Four of these pull a motor's two end castings on to the tube between them. We need 6,000 a year.

Measured from the top of the washer under the head:
- The washer is 1 mm thick, 5.3 bore and 9 outside, in a pocket 12.5 mm wide. The mounting face is 6 mm above the washer's top, and nothing may reach it.
- The front casting's hole is 5.5 mm.
- The rear casting's M5 thread starts at 159 mm and is 12 mm deep.
- The tube's outside passes 4.7 mm from the bolt's axis.

Each bolt must pull 3 kN when cold. The 158 mm of clamped aluminium warms from 20 to 95 °C. The bolts sit outside, in splashing water.

Warm aluminium outgrows steel here by 158 × 75 × 11.5e-6 = 0.14 mm. A 4.5 mm shank gives about 21 kN/mm, so about 2.8 kN is added when the bolt is as warm as the aluminium. The thread then carries 5.8 kN on 14.2 mm², about 410 MPa, and class 10.9 yields at 940. Splashing water can hold the bolt near 20 °C while the aluminium is at 95. The aluminium then outgrows it by 158 × 75 × 23e-6 = 0.27 mm, which adds about 5.7 kN. That makes 8.7 kN, about 610 MPa, still under 940.

At 6,000 a year I head the bolt from 23MnB4 wire, roll the thread, then harden it and coat it with zinc flake. The 4.5 mm shank is also the right blank for rolling M5, so the blank is one diameter all the way below its head.

Blackening alone would rust in splashing water. The zinc-flake coating is about 5 µm thick, which leaves room in the thread, and it brings no hydrogen into the hard steel. The washer lies in the same water, so I ask its designer for the same coating.

169 mm under the head puts 10 mm, two diameters, into the aluminium and stops 2 mm short of the thread's end. The head is 8 mm across and 4 mm high, which keeps it 2 mm below the mounting face. A 4 mm hexagon socket lets the key come in from the front.

CAD program (CadQuery, mm):

```python
"""Tie bolt. Its sizes are those before the zinc-flake coating."""

import math

import cadquery as cq

M5 = (5, 0.8, 4.2)
TIE_SHANK, TIE_HEAD_D, TIE_HEAD_H, TIE_EDGE = 4.5, 8, 4, 0.4
TIE_L, TIE_THREAD, TIE_SOCKET, TIE_SOCKET_DEPTH = 169, 12, 4, 2.3


def half_section(points):
    """A closed outline of (radius, z) points, to revolve about Z."""
    return cq.Workplane("XZ").polyline(points).close()


def tie_bolt_outline(tip_d):
    """From the tip to the top of the head; tip_d is the diameter over the thread."""
    shank, head = TIE_SHANK / 2, TIE_HEAD_D / 2
    thread = [(tip_d / 2, TIE_THREAD - TIE_L), (shank, TIE_THREAD - TIE_L)] if tip_d > TIE_SHANK else []
    return [(0, -TIE_L), (tip_d / 2 - TIE_EDGE, -TIE_L), (tip_d / 2, TIE_EDGE - TIE_L), *thread, (shank, -TIE_EDGE), (shank + TIE_EDGE, 0),
            (head, 0), (head, TIE_HEAD_H - TIE_EDGE), (head - TIE_EDGE, TIE_HEAD_H), (0, TIE_HEAD_H)]


bolt = half_section(tie_bolt_outline(M5[0])).revolve(360, (0, 0, 0), (0, 1, 0))
socket = (
    cq.Workplane("XY")
    .workplane(offset=TIE_HEAD_H)
    .polygon(6, TIE_SOCKET / math.cos(math.pi / 6))
    .extrude(-TIE_SOCKET_DEPTH)
)

result = bolt.cut(socket)
```
